- Holds one decorative glass bead on the side of a lamp's polished steel column. Two per lamp, 300 a year.
- Datum: the column's outer surface, on the axis of a 5.5 mm hole. The column is 101.6 mm across with a 1.5 mm wall.
- Inside the wall: a washer 10 mm across and 1 mm thick, and an M5 lock nut 6.2 mm high, which a spanner can hold still.
- Bead: a 27 mm ball with a flat foot 12.4 mm across and a blind hole 5.2 × 8.2 mm in that foot. Its centre is 12 mm beyond the foot.
- The glass must not touch the wall, and no tightening force or torque may pass through it.
- Loads at the bead's centre: 50 N outward, or 100 N downward.
- Little of this part should show. Indoors, wiped with a damp cloth.

Since no torque may pass through the glass, the stud is tightened bare and the bead is bonded on afterwards. Two flats, 4 mm apart on the outer 5 mm of the pin, take the spanner and then vanish inside the bead.

The pin is 5 × 8 mm, which leaves 0.1 mm a side for adhesive. A 50 N pull gives 50/(π × 5 × 8) = 0.4 MPa. Pressing 100 N down bends the pin's root to 100 × 12/12.3 = 98 MPa, which stainless 303 bears.

A flange, 10 × 1.5 mm, seats on the wall and keeps the glass off it; the wider foot of the bead hides it, except from the side. The M5 shank is 12 mm long and stands about 3 mm past the nut. Its first 1.5 mm are plain, so the thread runs out within the wall, and a 0.6 mm chamfer starts the nut.

The stud is turned from bar in 303, which cuts freely, and the flats are milled.

The model, in CadQuery:

```python
"""Bead stud."""

import cadquery as cq

STUD_D = 5
STUD_L = 12
STUD_CHAMFER = 0.6
STUD_FLANGE_D, STUD_FLANGE_T, PIN_D, PIN_L, PIN_FLATS, PIN_FLAT_L = 10, 1.5, 5, 8, 4, 5

stud = (
    cq.Workplane("XY")
    .circle(STUD_FLANGE_D / 2)
    .extrude(STUD_FLANGE_T)
    .faces(">Z")
    .workplane()
    .circle(PIN_D / 2)
    .extrude(PIN_L)
    .faces("<Z")
    .workplane()
    .circle(STUD_D / 2)
    .extrude(STUD_L)
    .faces("<Z")
    .edges()
    .chamfer(STUD_CHAMFER)
    .faces(">Z")
    .workplane()
    .pushPoints([(0, side * (PIN_FLATS + PIN_D) / 2) for side in (-1, 1)])
    .rect(PIN_D, PIN_D)
    .cutBlind(-PIN_FLAT_L)
)

result = stud
```
